One part must aim the front sensors of an indoor robot; 20,000 a year. Heights are from the floor, radii from the axle's middle, bearings from the nose, positive to the robot's left, in mm.

- Stands on a chassis rib: radius 155.6 to 157.7, top at 46, ±62°, with gaps 31 wide at ±29.6°. A cover lies at 76, its edge at radius 156; ribs under it reach down to 62.1 over the upright boards.
- Seven upright boards, 24 × 9 × 1.6, centred at 57.5. Radius/bearing/aim: 131/±44/±65, 144/35/38, 144/21/20, 144/8.5/3, 144/−14/−14, 144/−33/−34. Emitter and receiver sit 7 each side of the middle.
- A dark window ahead, in the bumper, rests at radius 172.4 and moves in by 4; the bumper's wall round it then stands at 167. The window's reflections must not reach the receivers.
- A dock receiver's board at height 56 looks straight ahead, narrowly.
- Two light barriers hang at 42, radius 149.5, bearing ±41°, aim ±33°, ears 19 apart.
- Four floor-sensor boards, tops at 33.6, radius 148.6, bearings ±16° and ±51.6°, need holding down.
- A bumper's peg, 6.4 wide and reaching down to 71, rests against its front wall from behind with 3 N. The bumper's turret, 21.6 across, slides over the nose at 76, with screw heads down to 74.2.

All these sensors have to agree in direction, so I put them on one moulding rather than on brackets. It is ABS, in black to stop stray light.

A shelf 2 thick lies on the chassis rib, and lips reaching 3 down each side of the rib hold it in place. Keys in the rib's gaps stop it sliding round. An upright wall runs up to the cover, but only 0.4 of its top lies under the cover's edge. What surely keeps the carrier down is the cover's ribs, which end 0.1 above the boards. The wall is cut open from height 52 in front of each board, and at the nose it stops at 73.4, under the turret.

The boards drop into slots between posts, 24.5 long and about 2 wide. At the five inner ones, walls stand each side of emitter and receiver and run out to radius 165.5, 1.5 short of the bumper's wall at its innermost and about 7 short of the window at rest. The two outer boards have one baffle each, 18 long.

The dock receiver looks through a slit about 2.4 wide. Under the shelf are bosses for the barriers, and posts that end 0.05 above the floor-sensor boards.

The part in FreeCAD (millimetres):

```python
"""Sensor carrier. It slides onto the chassis' front fence, aims the seven obstacle boards and the homing board, and keeps the cliff sensors down"""

import math
import FreeCAD as App
import Part
from FreeCAD import Vector

SIDES = (1, -1)  # left, right
DRAFT = 1
DEEP_DRAFT = 0.7  # on the cut that ends the shelf
RIB_ROUND = 0.5
SMALL_PILOT = 1.7
SMALL_BOSS = 5
COVER_Z = 76
FLANGE_R = 158
FENCE_R = 155.7
FENCE_Z = 46
BOARD_T = 1.6
IR_L = 24
IR_W = 9
HOMING_BOARD, HOMING_Z, HOMING_SCREW, HOMING_PEG = (-19, 5.5, -147.5, -131), 56, (-15, -143.5), (-6.5, -139.5)
BOARD_PEG_D = 2
CLIFF_R, CLIFF_ANGLES = 148.6, [51.6, 16, -16, -51.6]
CLIFF_BOARD_Z = 32
OBSTACLES = [(131, 44, 65), (144, 35, 38), (144, 21, 20), (144, 8.5, 3), (144, -14, -14), (144, -33, -34), (131, -44, -65)]  # radius, bearing, aim
OBSTACLE_Z, OBSTACLE_GATE, BAFFLE_L = 57.5, 23, 20
HOOD_R, HOOD_XS, HOOD_T = 165.5, (3.2, 11), 1.6  # walls each side of emitter and receiver, out to where the bumper's travel ends
SLIT_W, SLIT_Z0, SLIT_Z1 = 2.4, 55, 68  # through which the homing receiver looks straight ahead
SHELF_R, SHELF_T, SHELF_END_Y = 137, 2, -78.5
LEVER_R = 149.5
LEVER_ANGLE = 25
FLAG_ANGLE = 41
BARRIER_Z = 42
BARRIER_SCREW = 9.5


def sin(angle):
    return math.sin(math.radians(angle))


def cos(angle):
    return math.cos(math.radians(angle))


def lean(height, draft=DRAFT):
    return abs(height) * sin(draft) / cos(draft)


def polar(radius, bearing):
    """A place in plan; the bearing counts from the nose toward the robot's left."""
    return radius * sin(bearing), -radius * cos(bearing)


def heading(a, b):
    return math.degrees(math.atan2(b[1] - a[1], b[0] - a[0]))


def facing(radius, bearing, aim=None):
    """A frame on the rim: its x runs along the rim, its -y looks outward."""
    return App.Placement(Vector(*polar(radius, bearing), 0), App.Rotation(Vector(0, 0, 1), bearing if aim is None else aim))


def placed(shape, place):
    return shape.transformed(place.toMatrix())


def outline(*corners):
    """A polygon; a corner with a third number is rounded by it."""
    points = [Vector(c[0], c[1], 0) for c in corners]
    bends = []
    for i, corner in enumerate(corners):
        p = points[i]
        if len(corner) == 2:
            bends.append((p,))
            continue
        radius = corner[2]
        a = (points[i - 1] - p).normalize()
        b = (points[(i + 1) % len(points)] - p).normalize()
        half = a.getAngle(b) / 2
        reach = radius / math.tan(half)
        middle = p + (a + b).normalize() * (radius / math.sin(half) - radius)
        bends.append((p + a * reach, middle, p + b * reach))
    edges = []
    for i, bend in enumerate(bends):
        edges.append(Part.LineSegment(bends[i - 1][-1], bend[0]).toShape())
        if len(bend) == 3:
            edges.append(Part.Arc(*bend).toShape())
    return Part.Face(Part.Wire(edges))


def prism(x0, x1, y0, y1, z0, z1, draft=DRAFT):
    """The rectangle at its full size at z0, drafted inward toward z1."""
    (x0, x1), (y0, y1) = sorted((x0, x1)), sorted((y0, y1))
    inset = lean(z1 - z0, draft)
    root, tip = (x0, x1, y0, y1), (x0 + inset, x1 - inset, y0 + inset, y1 - inset)
    bottom, top = (root, tip) if z1 > z0 else (tip, root)
    # a wedge narrows along y, so it is made lying down and then stood up
    wedge = Part.makeWedge(bottom[0], min(z0, z1), -bottom[3], -top[3], top[0],
                           bottom[1], max(z0, z1), -bottom[2], -top[2], top[1])
    return wedge.rotated(Vector(0, 0, 0), Vector(1, 0, 0), 90)


def slab(x0, x1, y0, y1, z0, z1):
    return Part.makeBox(abs(x1 - x0), abs(y1 - y0), abs(z1 - z0), Vector(min(x0, x1), min(y0, y1), min(z0, z1)))


def plate(x0, x1, y0, y1, z0, z1, radius):
    """A slab with rounded upright edges."""
    box = slab(x0, x1, y0, y1, z0, z1)
    return box.makeFillet(radius, [e for e in box.Edges if e.BoundBox.ZLength > abs(z1 - z0) / 2])


def rooted(wall, z, radius=RIB_ROUND):
    """A wall, rib or boss from a floor at that height on, with a fillet round its root."""
    box = wall.BoundBox
    floor = slab(box.XMin - 5, box.XMax + 5, box.YMin - 5, box.YMax + 5, z, z - math.copysign(5, box.Center.z - z))
    part = wall.fuse(floor).removeSplitter()
    face = max((f for f in part.Faces if abs(f.CenterOfMass.z - z) < 0.01), key=lambda f: f.Area)
    outer = face.OuterWire
    edges = [e for wire in face.Wires if not wire.isSame(outer) for e in wire.Edges]
    return part.makeFillet(radius, edges).cut(floor)


def turned(*corners, arc=360):
    """A section of (radius, z) corners revolved about z; a part arc is centred on the nose."""
    section = outline(*corners).rotated(Vector(0, 0, 0), Vector(1, 0, 0), 90)
    solid = section.revolve(Vector(0, 0, 0), Vector(0, 0, 1), arc)
    return solid.rotated(Vector(0, 0, 0), Vector(0, 0, 1), -90 - arc / 2)


def post(at, z0, z1, d, draft=DRAFT):
    """A round boss or core pin of diameter d at z1, growing toward its root at z0."""
    return turned((0, z0), (d / 2 + lean(z1 - z0, draft), z0), (d / 2, z1), (0, z1)).translated(Vector(*at, 0))


def bore(at, z0, z1, d):
    return post(at, z0, z1, d, 0)


def pilot(at, mouth, floor, d, draft=0.6):
    """A cored pilot hole with a lead-in for a thread-forming screw."""
    way, taper = math.copysign(0.4, floor - mouth), lean(floor - mouth, draft) / 2
    return turned((0, mouth), (d / 2 + taper + 0.4, mouth), (d / 2 + taper, mouth + way), (d / 2 - taper, floor), (0, floor)).translated(Vector(*at, 0))


LEVER_PIVOT = polar(LEVER_R, LEVER_ANGLE)
LEVER_FLAG = polar(LEVER_R, FLAG_ANGLE)


def barrier_place(side):
    return App.Placement(Vector(side * LEVER_FLAG[0], LEVER_FLAG[1], 0), App.Rotation(Vector(0, 0, 1), side * heading(LEVER_PIVOT, LEVER_FLAG)))


def hood(place):
    """Two channels, for emitter and receiver: neither sees the other, or the next sensor, mirrored in the window band."""
    shelf, top, half = FENCE_Z + SHELF_T, OBSTACLE_Z + IR_W / 2, HOOD_XS[1] + HOOD_T / 2 + 2 * RIB_ROUND
    walls = [rooted(prism(end * x - HOOD_T / 2, end * x + HOOD_T / 2, -30, -1.9, shelf, top, 0.6), shelf) for x in HOOD_XS for end in SIDES]
    part = slab(-half, half, -30, -10, FENCE_Z, shelf).fuse(walls).removeSplitter()
    return placed(part, place).common(post((0, 0), FENCE_Z, top, 2 * (HOOD_R - lean(top - FENCE_Z))))


shelf, low = FENCE_Z + SHELF_T, OBSTACLE_Z - IR_W / 2
places = [facing(r, a, aim) for r, a, aim in OBSTACLES]
posts = [prism(end * (IR_L / 2 - 2), end * (IR_L / 2 + 2.2), -2.8, 2.8, shelf, low + IR_W) for end in SIDES]
holder = rooted(prism(-IR_L / 2, IR_L / 2, -1, 1, shelf, low).fuse(posts).removeSplitter(), shelf)

carrier = turned(
    (SHELF_R, FENCE_Z),
    (FENCE_R - 1.9, FENCE_Z, RIB_ROUND),
    (FENCE_R - 1.8, FENCE_Z - 3),
    (FENCE_R - 0.3, FENCE_Z - 3),
    (FENCE_R - 0.2, FENCE_Z, RIB_ROUND),
    (FLANGE_R - 0.2, FENCE_Z, RIB_ROUND),
    (FLANGE_R - 0.1, FENCE_Z - 3),
    (FLANGE_R + 1.3, FENCE_Z - 3),
    (FLANGE_R + 1.3, FENCE_Z),
    (FLANGE_R + 1.28, shelf),
    (FLANGE_R - 0.1, shelf, 1),
    (FLANGE_R - 0.6, COVER_Z),
    (FENCE_R - 0.1, COVER_Z),
    (FENCE_R - 0.5, shelf, 1),
    (SHELF_R, shelf),
    arc=124,
)
carrier = carrier.fuse([placed(plate(-IR_L / 2 - 3.2, IR_L / 2 + 3.2, -18 * (r < SHELF_R) - 3, 3.8, FENCE_Z, shelf, 1), place) for place, (r, _, _) in zip(places, OBSTACLES)]).removeSplitter()
carrier = carrier.fuse(slab(-4, 4, -HOOD_R, -FLANGE_R, FENCE_Z, shelf)).removeSplitter()  # tab for the mould's gate, between the hoods
carrier = carrier.cut(prism(-200, 200, SHELF_END_Y - 0.5, 0, COVER_Z + 1, FENCE_Z - 4, DEEP_DRAFT))
carrier = carrier.cut([placed(prism(-OBSTACLE_GATE / 2, OBSTACLE_GATE / 2, -40, -4, COVER_Z + 1, low - 1), place) for place in places])
carrier = carrier.cut(slab(-13, 13, -165, -150, COVER_Z + 1, COVER_Z - 2.6))  # room for the bumper's turret and its screws

baffle = rooted(prism(-0.9, 0.9, -BAFFLE_L, -1.9, shelf, low + IR_W), shelf)
for place, (radius, _, _) in zip(places, OBSTACLES):
    carrier = carrier.fuse(placed(holder, place)).removeSplitter()
    carrier = carrier.fuse(hood(place) if radius > SHELF_R else placed(baffle, place)).removeSplitter()  # the outer two meet the band aslant, and a baffle does
carrier = carrier.cut([placed(prism(-(IR_L + 0.5) / 2, (IR_L + 0.5) / 2, -(BOARD_T + 0.45) / 2, (BOARD_T + 0.45) / 2, low + IR_W + 1, low, 0.6), place) for place in places])

foot = rooted(prism(-1, 1, -3.5, 3.5, FENCE_Z, CLIFF_BOARD_Z + BOARD_T + 0.05), FENCE_Z)
carrier = carrier.fuse([placed(foot.translated(Vector(end * (IR_L / 2 - 1.7), 0, 0)), facing(CLIFF_R, a)) for a in CLIFF_ANGLES for end in SIDES]).removeSplitter()

carrier = carrier.fuse(prism(-SLIT_W / 2 - 1.8, SLIT_W / 2 + 1.8, -FENCE_R - 0.5, HOMING_BOARD[2] - 0.3, shelf, SLIT_Z1, 0.6)).removeSplitter()
carrier = carrier.cut([prism(-SLIT_W / 2 - 0.2, SLIT_W / 2 + 0.2, front, -140, COVER_Z, floor, 0.6) for front, floor in ((-165, SLIT_Z0), (-FENCE_R, shelf))])
carrier = carrier.fuse([
    post(HOMING_SCREW, shelf, HOMING_Z, SMALL_BOSS),
    post(HOMING_PEG, shelf, HOMING_Z, 3.4),
    bore(HOMING_PEG, HOMING_Z, HOMING_Z + 2.2, BOARD_PEG_D),
]).removeSplitter()
carrier = carrier.cut(pilot(HOMING_SCREW, HOMING_Z, shelf, SMALL_PILOT))
carrier = carrier.fuse([placed(slab(side * 12, side * 15.3, -0.9, 3, FENCE_Z - 3, FENCE_Z), facing(FENCE_R + 0.9, side * 29.6)) for side in SIDES]).removeSplitter()  # keys in the rib's gaps

screws = [barrier_place(side).multVec(Vector(end * BARRIER_SCREW, 0, 0)) for side in SIDES for end in SIDES]
carrier = carrier.fuse([post((p.x, p.y), FENCE_Z, BARRIER_Z, SMALL_BOSS - 0.4) for p in screws]).removeSplitter()
carrier = carrier.cut([pilot((p.x, p.y), BARRIER_Z, BARRIER_Z + 5, SMALL_PILOT) for p in screws])

result = carrier.removeSplitter()
Part.show(result)
```
